Where the pulling link of a combat robot's lifter meets the wedge's upright rib, one joint has to swing through about 60 degrees at every lift. The link ends in a fork 30 mm wide overall, with two 7 mm ears and a 16 mm gap, bored 12 mm. Between the ears is the rib, 15 mm thick, with a bronze bush of 12 mm bore. The pull reaches 12 kN at full motor torque. The wedge is a spare part that gets changed between fights, so the joint must open with hand tools. One is needed a year.

The fork puts the pin in double shear, but bending decides. With 6 kN at each ear and a 0.5 mm gap beside the rib, the moment is about 46 N m. An 11.9 mm shank then sees 280 MPa. I use 42CrMo4, turned, hardened and ground, because the same surface turns in the bronze under 67 MPa.

The 0.1 mm play lets it slide out by hand. A 16 mm head, 2 mm thick, stops it on one side. On the other, a groove for a 1.2 mm clip begins 0.3 mm outside the fork, so the clip only keeps the pin in place and the groove lies clear of the bending. The tail has a 1 mm chamfer to find the holes.

The part in build123d (millimetres):

```python
"""Link pin."""

from math import hypot
from build123d import *

CLIP = {12: (10, 20, 1.2), 16: (12, 23, 1.3)}  # DIN 6799 clips by pin: groove, outside, thickness
EDGE = 0.5  # lead-in chamfers
PIN_PLAY = 0.1
PIN_HEAD, PIN_TAIL, CLIP_PLAY = 2, 5, (0.3, 0.05)
FORK_W = 30
LINK_PIN_D = 12


def turned(profile):
    """A body of revolution about z from (radius, z) corners; a third number is a chamfer there."""
    points = []
    for before, (r, z, *size), after in zip(profile[-1:] + profile[:-1], profile, profile[1:] + profile[:1]):
        for other in (before, after) if size else (None,):
            step = size[0] / hypot(other[0] - r, other[1] - z) if size else 0
            points.append((r + (other[0] - r) * step, z + (other[1] - z) * step) if size else (r, z))
    with BuildPart() as body:
        with BuildSketch(Plane.XZ):
            Polygon(*points, align=None)
        revolve(axis=Axis.Z)
    return body.part


def clip_groove(diameter, grip):
    start = grip + CLIP_PLAY[0]
    return start, start + CLIP[diameter][2] + CLIP_PLAY[1]


diameter = LINK_PIN_D
grip = FORK_W

shank, head, groove, (start, end) = (diameter - PIN_PLAY) / 2, diameter / 2 + PIN_HEAD, CLIP[diameter][0] / 2, clip_groove(diameter, grip)

result = turned([(0, -PIN_HEAD), (head, -PIN_HEAD, EDGE), (head, 0), (shank, 0), (shank, start), (groove, start), (groove, end), (shank, end), (shank, grip + PIN_TAIL, 1), (0, grip + PIN_TAIL)])
```
